Three cables, a bundle 39 mm across, pass up the middle of a robot's greased waist drive, and this part keeps grease and cables apart. It hangs from a 15 mm aluminium cover and turns with it, by up to 168° each way at 148°/s. The cover's bore is 51.91 mm H7, under a recess 60 mm across and 3 mm deep. The tube passes through a gear and a reducer with 54 mm bores, and then through a fixed 50 × 72 × 8 mm lip seal whose faces lie 129 and 137 mm below the cover's top. Nothing may stand above the cover, where a cable grip is screwed down. The yearly need is 150.

The seal sets the outside at 50 mm and the bundle sets the bore. I choose 43 mm, which leaves 4 mm for the cables and a wall of 3.5 mm. The shank clears the 54 mm bores by 2 mm all round.

C45 is turned from thick-walled tube, and the shank is ground because the lip runs on it. The tube is 143 mm long, so it ends 6 mm below the seal, and a short taper on that end opens the lip during assembly. It runs from 50 down to 46.5 mm over 5 mm, as a lip seal for a 50 mm shaft wants, and stops 1 mm below the seal. A taper that narrowed the end only to 48 mm would leave it 1.5 mm too wide, and the lip could catch on it and be cut. The end keeps 1.75 mm of wall, so the round at the lower end of the bore is 1.5 mm.

Only a short seat at the top is pressed into the cover. It is 52 mm across, so the 50 mm shank drops through the hole freely and its ground skin is not scored. A head of 58 × 3 mm sets the depth and lies flush in the cover. Both ends of the bore are rounded, to spare the cable sheaths as they twist.

The model, in build123d:

```python
"""Cable tube. z runs up from its lower end; the cover's top lies at z = 143."""

import math
from collections import namedtuple
from build123d import *

LEAD = 0.5  # lead-in chamfer
Thread = namedtuple("Thread", "pitch clear head key sink")  # ISO 4762: clearance hole, head, key, counterbore
M = {3: Thread(0.5, 3.4, 5.5, 2.5, 6.5), 4: Thread(0.7, 4.5, 7, 3, 8), 5: Thread(0.8, 5.5, 8.5, 4, 9.5), 6: Thread(1, 6.6, 10, 5, 11),
     8: Thread(1.25, 9, 13, 6, 15), 10: Thread(1.5, 11, 16, 8, 18), 12: Thread(1.75, 13.5, 18, 10, 20), 16: Thread(2, 18, 24, 14, 30)}
POT_TOP = 200
LID_T = 15
TUBE_OD, TUBE_ID, TUBE_LOW, TUBE_SEAT_D = 50, 43, 72, 52
X = Vector(1, 0, 0)
Y = Vector(0, 1, 0)
Z = Vector(0, 0, 1)
CUT = Mode.SUBTRACT


def polar(r, angle):
    return r * math.cos(math.radians(angle)), r * math.sin(math.radians(angle))


def at(spot, way=Z, turn=0):
    """A place whose z points along way; its x is the product's x, or y if way lies along x."""
    return Plane(origin=spot, x_dir=Y if abs(way.X) > 0.99 else X - way * way.X, z_dir=way).location * Rot(0, 0, turn)


def corners(points, chamfers=False):
    """For each corner (u, v) or (u, v, size): where it starts, its arc's middle if it is round, and where it ends."""
    for k, point in enumerate(points):
        p, size = Vector(*point[:2]), point[2] if len(point) > 2 else 0
        a, b = ((Vector(*points[(k + step) % len(points)][:2]) - p).normalized() for step in (-1, 1))
        half = math.radians(a.get_angle(b)) / 2
        if chamfers and size <= 1:
            yield p + a * size, None, p + b * size
        else:
            run = size / math.tan(half)
            yield p + a * run, p + (a + b).normalized() * (size / math.sin(half) - size) if size else None, p + b * run


def closed(turns):
    edges = []
    for (start, middle, end), (following, *_) in zip(turns, turns[1:] + turns[:1]):
        if middle is not None:
            edges.append(Edge.make_three_point_arc(start, middle, end))
        elif (end - start).length > 1e-6:
            edges.append(Edge.make_line(start, end))
        if (following - end).length > 1e-6:
            edges.append(Edge.make_line(end, following))
    return Face(Wire(edges))


def outline(*points):
    """A face through corners (u, v) or (u, v, radius)."""
    return closed(list(corners(points)))


def oblong(w, h, r, u=0, v=0):
    return outline((u - w / 2, v - h / 2, r), (u + w / 2, v - h / 2, r), (u + w / 2, v + h / 2, r), (u - w / 2, v + h / 2, r))


def wrap_turns(*circles):
    """Start, middle and end of the arc on each circle."""
    ways = []
    for (u0, v0, r0), (u1, v1, r1) in zip(circles, circles[1:] + circles[:1]):
        ways.append(math.degrees(math.atan2(v1 - v0, u1 - u0) - math.acos((r0 - r1) / math.hypot(u1 - u0, v1 - v0))))
    turns = []
    for k, (u, v, r) in enumerate(circles):
        sweep = (ways[k] - ways[k - 1]) % 360 if r > 0 else -((ways[k - 1] - ways[k]) % 360)
        turns.append(tuple(Vector(u, v) + Vector(*polar(r, ways[k - 1] + sweep * part)) for part in (0, 0.5, 1)))
    return turns


def wrap(*circles):
    """A face drawn anticlockwise round circles (u, v, radius); a negative radius is a hollow."""
    return closed(wrap_turns(*circles))


def disc(r, u=0, v=0):
    return Face(Wire.make_circle(r, Plane(origin=(u, v, 0))))


def section(points):
    """Half the section of a turned piece, (radius, z): a third number up to 1 is a chamfer, a larger one a radius."""
    return Plane.XZ * closed(list(corners(points, chamfers=True)))


def spun(points, place=Location()):
    return place * Solid.revolve(section(points), 360, Axis.Z)


def prism(face, plane, start, end, edge=0, draft=0):
    """The face, drawn on that plane, from start to end along its normal: drafted toward the end, and rounded there."""
    way = 1 if end > start else -1
    base = Pos(0, 0, start) * face
    base = base if base.normal_at().Z * way > 0 else -base
    solid = Solid.extrude_taper(base, Z * (end - start), draft) if draft else Solid.extrude(base, Z * (end - start))
    if edge:
        solid = solid.fillet(edge, solid.faces().sort_by(Axis.Z)[-1 if way > 0 else 0].edges())
    return plane.location * solid


Facing = namedtuple("Facing", "name way spot size stock")  # an open face, size (along, across)
Holes = namedtuple("Holes", "name way spots d depth kind above", defaults=("drill", 0))  # spots on the surface; kind: drill, tap or ream; above: cast metal over the spots
Spigot = namedtuple("Spigot", "name way spot d height clear")  # a round journal left standing on spot, in a cleared circle
BackFace = namedtuple("BackFace", "name way spot inner outer width")  # a ring that a disc cutter takes out under spot: the far side of a collar, or a groove
Grooves = namedtuple("Grooves", "name way spot belt height")  # the teeth of a timing pulley, standing on spot
POINT = math.tan(math.radians(20))  # a 140 degree drill


def hole_section(holes):
    r, depth = holes.d / 2, holes.depth
    if holes.kind == "drill":
        return [(0, holes.above), (r, holes.above), (r, -depth), (0, -depth - r * POINT)]
    core, further = (round(holes.d - M[holes.d].pitch + 0.001, 1) / 2, 2 * M[holes.d].pitch) if holes.kind == "tap" else (r - 0.1, 1)
    return [(0, holes.above), (r, holes.above), (r, -depth), (core, -depth), (core, -depth - further), (0, -depth - further - core * POINT)]


def pitch_radius(belt):
    return belt.pitch * belt.teeth / math.tau


def groove_circles(belt):
    """An HTD groove on the x axis: the round of one tooth tip, the root, and the round of the next tip."""
    outer, root = pitch_radius(belt) - belt.pld, belt.groove / 2
    aside = math.degrees(math.asin((root + belt.tip + 0.03) / (outer - belt.tip)))
    return [(*polar(outer - belt.tip, -aside), belt.tip), (outer - belt.depth + root, 0, -root), (*polar(outer - belt.tip, aside), belt.tip)]


def toothed(belt):
    return wrap(*((*tuple(Vector(u, v).rotate(Axis.Z, 360 * k / belt.teeth))[:2], r) for k in range(belt.teeth) for u, v, r in groove_circles(belt)))


def cutters(f):
    """The metal that a feature takes away."""
    if isinstance(f, Facing):
        return [at(f.spot, f.way) * prism(oblong(*f.size, 0), Plane.XY, 0, f.stock + 1)]
    if isinstance(f, Spigot):
        return [spun([(f.d / 2, 0), (f.clear / 2, 0), (f.clear / 2, f.height), (f.d / 2 - LEAD, f.height), (f.d / 2, f.height - LEAD)], at(f.spot, f.way))]
    if isinstance(f, BackFace):
        return [spun([(f.inner / 2, 0), (f.inner / 2, -f.width), (f.outer / 2 + 5, -f.width), (f.outer / 2 + 5, 0)], at(f.spot, f.way))]
    if isinstance(f, Grooves):
        return [at(f.spot, f.way) * prism(disc(pitch_radius(f.belt) + 1) - toothed(f.belt), Plane.XY, 0, f.height)]
    if isinstance(f, Holes):
        tool = spun(hole_section(f))
    elif isinstance(f.size, tuple):
        tool = prism(oblong(*f.size), Plane.XY, 0, f.height)
    elif f.mouth:
        tool = spun([(0, 0), (f.size / 2, 0), (f.size / 2, f.mouth - LEAD), (f.size / 2 + LEAD, f.mouth), (0, f.mouth)])
    else:
        tool = Solid.make_cylinder(f.size / 2, f.height)
    return [at(spot, f.way) * tool for spot in f.spots]


def machine(features):
    """Cuts faces, pockets and holes into the piece that is being built."""
    if features:
        add([tool for f in features for tool in cutters(f)], mode=CUT)


LID_TOP = POT_TOP + LID_T
TUBE_L, TUBE_HEAD, TUBE_HEAD_D = LID_TOP - TUBE_LOW, 3, 58
TUBE_SHANK = TUBE_L - LID_T  # it passes the cover's seat freely, and the taper at its lower end, down to 46.5, opens the seal's lip
CABLE_TUBE = [(TUBE_ID / 2, 0, 1.5), (TUBE_OD / 2 - 1.75, 0), (TUBE_OD / 2, 5), (TUBE_OD / 2, TUBE_SHANK - 1), (TUBE_SEAT_D / 2, TUBE_SHANK + 2), (TUBE_SEAT_D / 2, TUBE_L - TUBE_HEAD), (TUBE_HEAD_D / 2, TUBE_L - TUBE_HEAD),
              (TUBE_HEAD_D / 2, TUBE_L, LEAD), (TUBE_ID / 2, TUBE_L, 3)]
profile = CABLE_TUBE
features = ()

with BuildPart() as piece:
    revolve(section(profile), Axis.Z)
    machine(features)

result = piece.part
```
